- The link between the elbow and the wrist of a robot arm that works beside people. Leads run inside it.
- Datum: the middle of the elbow seam, z = 0. The wrist seam is centred at z = 183.
- Elbow neck: 68 mm H6 bore, 81 mm outside, end face at z = 7, 24 radial M3 countersunk holes at z = 0, 3 mm dowel at 37.5 mm radius. Behind the holes the bore is 66.6 mm, down to z = −11.
- Wrist neck, facing the other way: 63 mm H6 bore, 76 mm outside, end face at z = 176, 16 such holes, 3 mm dowel at 35 mm radius in line with the first. Sealing bore 61.6 mm, up to z = 194.
- Bands 6.5 mm wide cover the seams, 85 and 80 mm across.
- Loads: 217 N m bending; twist of 181 N m from end to end.
- IP54. 600 a year.

A waisted tube that is hollow and thicker at both ends is a natural casting: A356 in a gravity die with a sand core, machined at the ends and painted.

Each end is a 6 mm thick spigot, finished to h7, because friction under the neck carries the twist. At the wrist, 16 screws hold at most 122 N m of the 181, so the controller must limit fast moves. The radial screws thread right through it, so they go in with thread lock, which must seal their threads, and the O-ring sits beyond them, near the spigot's end. A short skirt covers the neck's rim. The dowel gets a slot, which sets the angle and leaves centring to the spigot.

Between the ends the tube narrows to 66.8 mm outside with a 5 mm wall. The weakest place is the row of 24 holes in the elbow spigot. With 63% of a 68 × 56 mm ring left, 217 N m gives about 21 MPa, low for this alloy. The wall is therefore set by pouring, not by load. The narrowest bore, 51 mm, leaves the leads ample room.

CAD program (build123d, mm):

```python
"""Forearm."""

import math
from collections import namedtuple
from types import SimpleNamespace as Sizes
from build123d import *

FOREARM = 307
SPIGOT_SLIP = 0.005
NOSE_SLIP = 0.05
LEAD_IN = 0.5
Screws = namedtuple("Screws", "d length r count start seat mirrored", defaults=[False])
Race = namedtuple("Race", "name bore outside width")
BAND_WIDTH, BAND_THICK = 6.5, 2  # a band is wide enough to hide the seam's screws
SHOULDER = -BAND_WIDTH / 2
NECK_END = 7
SPIGOT_END = -10
SEAL_STEP, RAMP = 0.7, (-4, -5.2)  # the O-ring passes the screws' holes untouched, and a ramp of 30 degrees leads it into a narrower bore
SEAM_SCREW = 3
DOWEL_ANGLE, DOWEL_PLAY, DOWEL_SLOT = 90, 0.03, 0.5  # beside a spigot the dowel lies in a radial slot, which is so much longer than it needs
SMALL_SEAM = Sizes(name="Small", dowels="Small", r=40, bore=31.5, inside=25.5, length=12, count=16, dowel=3, dowel_length=8, dowel_r=35, o_ring=(58, 1.5, 2))
ELBOW_SEAM = Sizes(name="Elbow", dowels="Small", r=42.5, bore=34, inside=28, length=12, count=24, dowel=3, dowel_length=8, dowel_r=37.5, o_ring=(63, 1.5, 2))
WRIST_PLUG = (6, 8, 3.6)
SMALL = Sizes(
    name="Small", seam=SMALL_SEAM, out=62, branch=54, wall=3.8, rim=32, slant=30, blend=(56, 51, 85),
    barrel=[(-62, 39.8, 2), (-35, 41.2, 2), (-8, 42, 2), (15, 41.9, 2), (38, 41.5, 2), (60, 41, 2)],
    cap_top=[(68.5, 40.5, 2)], crown=(73.5, 32, 70.5, 27, 2, 10), cap_line=(31, 0.4), boss=10, cap_screw=12,
    # The drive
    plate=(5, 10, 11), hub=21.5, pilot=9, tube_boss=20, washer=(0.3, 0.7, 1.2),
    ring=(22.5, 23), gear_r=30, gear_flange=(36.5, 21), ledge=29, spline=(21.6, 35, 43), spline_pilot=23, cup_boss=12,
    tube=(4, 5, 5.5, 5.95), tube_end=123.5, tube_seal=Race("seal", 12, 16, 3), guide=Sizes(deck=11.8, rim=17.8, slope=45, tie=14.8),
    shaft_bore=6.5, cam_pilot=10, shaft_flange=(16, 46), front_at=52, rotor_seat=9, rear_at=80, nut=9.9, tail=8, shaft_end=106.5, flat=0.5,
    front=Race("6804", 20, 32, 7), rear=Race("6803", 17, 26, 5), steady=Race("6700", 10, 15, 4), seal=Race("seal", 23, 30, 4), retainer=21.3, boss_ring=15,
    stator=(15, 25, 65, 80), winding=3, casing_end=85, cover_hub=15, lead_r=21.8, lead_d=1.2, notch=6,
    brake=(19.5, 102), magnet=(7.6, 15), sensor_r=11.24, board=Sizes(r=35.5, hole=6, flat=30, at=115, plugs=24, motor=26, brake=(-19, -25)), brake_lead=255,
    post=Sizes(d=3, r=23, flats=5.5, stud=4), standoff=Sizes(d=2.5, flats=4.5, stud=8), power_plug=("Wrist plug", WRIST_PLUG),
    flange_screws=Screws(4, 12, 17, 6, 0, 5), mount_screws=Screws(3, 12, 33, 12, 15, 15), spline_screws=Screws(3, 10, 26.2, 12, 15, 39.5),
    casing_screws=Screws(2.5, 50, 27.5, 2, 60, 88, True), shaft_screws=Screws(2.5, 10, 13.5, 3, 90, 36), retainer_screws=Screws(2.5, 10, 19, 3, 90, 46.5),
    cover_screws=Screws(2.5, 8, 27.5, 2, 90, 88), brake_screws=Screws(2, 16, 16.5, 3, 90, 100), board_screws=Screws(2.5, 6, 27.5, 2, 30, 116.6, True),
    wire=1.6, ratio=100, rated=31, peak=54, speed=223,
    gear="strain wave reducer unit, size 17, 100:1, with sealed crossed roller output bearing", gear_grams=(260, 115, 80, 30, 60),
    motor="frameless servo motor 50 x 15, 48 V, 0.42 N m, 4 A, with winding thermistor", motor_grams=(160, 60),
    brake_name="spring-applied brake 39 x 14, 0.32 N m, 24 V 5 W", brake_grams=(90, 12))
ELBOW_BRANCH = 70
FORE_TUBE = Sizes(lower=ELBOW_SEAM, upper=SMALL_SEAM, start=ELBOW_BRANCH, end=FOREARM - SMALL.branch, wall=5,
                  waist=[(105, 39), (133, 35.6), (163, 33.4), (194, 35), (222, 37.8)])
TUBE_COLLAR, TUBE_TAPER = 13, 28  # the thick end runs out into the wall


def bevelled(profile):
    """The corners of a turned profile of (radius, height) points; a third number chamfers that corner."""
    points = []
    for before, corner, after in zip(profile[-1:] + profile, profile, profile[1:] + profile[:1]):
        for other in (before, after) if len(corner) > 2 else ():
            share = corner[2] / math.dist(corner[:2], other[:2])
            points.append(tuple(c + (o - c) * share for c, o in zip(corner[:2], other)))
        if len(corner) == 2:
            points.append(corner)
    return points


def section(profile):
    return Face(Wire.make_polygon([(r, 0, z) for r, z in bevelled(profile)]))


def turned(profile):
    with BuildPart() as part:
        revolve(section(profile), Axis.Z)
    return part.part


def ring(inner, outer, low, high):
    return [(inner, low), (outer, low), (outer, high), (inner, high)]


def cut_at(tool, places):
    with Locations(*places):
        add(tool, mode=Mode.SUBTRACT, clean=False)


def bore(d, low, high):
    return turned(ring(0, d / 2, low, high))


def seam_screws(seam, r=None):
    """Radial places, z outward, between which the dowel stands."""
    return [Rot(0, 0, DOWEL_ANGLE + 360 * (k + 0.5) / seam.count) * Pos(r or seam.r - BAND_THICK, 0, 0) * Rot(0, 90, 0) for k in range(seam.count)]


def dowel_place(seam):
    return Rot(0, 0, DOWEL_ANGLE) * Pos(seam.dowel_r, 0, NECK_END)


def dowel_depth(seam):
    return seam.dowel_length / 2 + 0.5


def o_ring_groove(seam):
    """Floor radius, start and end of the groove in a spigot; the cord is squeezed by a fifth."""
    _, cord, width = seam.o_ring
    return seam.bore - SEAL_STEP - 0.8 * cord, SPIGOT_END + 1.4, SPIGOT_END + 1.4 + width


def spigot_nose(seam):
    """The radius of the spigot's end, which carries the O-ring, and the height at which it steps out."""
    return seam.bore - SEAL_STEP - NOSE_SLIP, RAMP[0] - 0.3


def spigot_profile(seam):
    """From a spigot's end to its shoulder."""
    r, (nose, step), (floor, start, end) = seam.bore - SPIGOT_SLIP, spigot_nose(seam), o_ring_groove(seam)
    return [(nose - LEAD_IN, SPIGOT_END), (nose, SPIGOT_END + LEAD_IN), (nose, start), (floor, start), (floor, end), (nose, end), (nose, step), (r, step + r - nose), (r, NECK_END)]


def cut_spigot_threads(seam, at):
    cut_at(bore(SEAM_SCREW, seam.inside - seam.bore - 1, 0), [at * place for place in seam_screws(seam, seam.bore)])


def tube_length(tube):
    return tube.end - tube.start


def tube_ends(tube):
    return [(tube.lower, Pos()), (tube.upper, Pos(0, 0, tube_length(tube)) * Rot(0, 180, 0))]


def tube_curves(tube):
    """The outer curve and the cored inner curve of an arm tube, as (radius, height)."""
    length = tube_length(tube)
    waist = [(r, at - tube.start) for at, r in tube.waist]
    outer = [(tube.lower.r, -SHOULDER), *waist, (tube.upper.r, length + SHOULDER)]
    ends = [(seam.r - tube.wall - 3, z) for seam, z in ((tube.lower, TUBE_TAPER), (tube.upper, length - TUBE_TAPER))]
    return outer, [ends[0], *[(r - tube.wall, z) for r, z in waist[1:-1]], ends[1]]


tube = FORE_TUBE

length, (outer, inner) = tube_length(tube), tube_curves(tube)

def end(seam):
    skirt = seam.r - BAND_THICK + 0.2
    return [(seam.r, -SHOULDER), (skirt, -SHOULDER), (skirt, NECK_END), *spigot_profile(seam)[::-1], (seam.inside, SPIGOT_END), (seam.inside, TUBE_COLLAR)]

with BuildPart() as arm:
    with BuildSketch(Plane.XZ):
        with BuildLine():
            Spline(*outer)
            Polyline(*[(r, length - z) for r, z in end(tube.upper)], inner[-1])
            Spline(*inner)
            Polyline(*end(tube.lower), inner[0])
        make_face()
    revolve(axis=Axis.Z)
    for seam, at in tube_ends(tube):
        cut_spigot_threads(seam, at)
        with BuildSketch(Plane(at * dowel_place(seam))):
            SlotCenterToCenter(DOWEL_SLOT, seam.dowel + DOWEL_PLAY)
        extrude(amount=dowel_depth(seam), mode=Mode.SUBTRACT)

result = arm.part
```
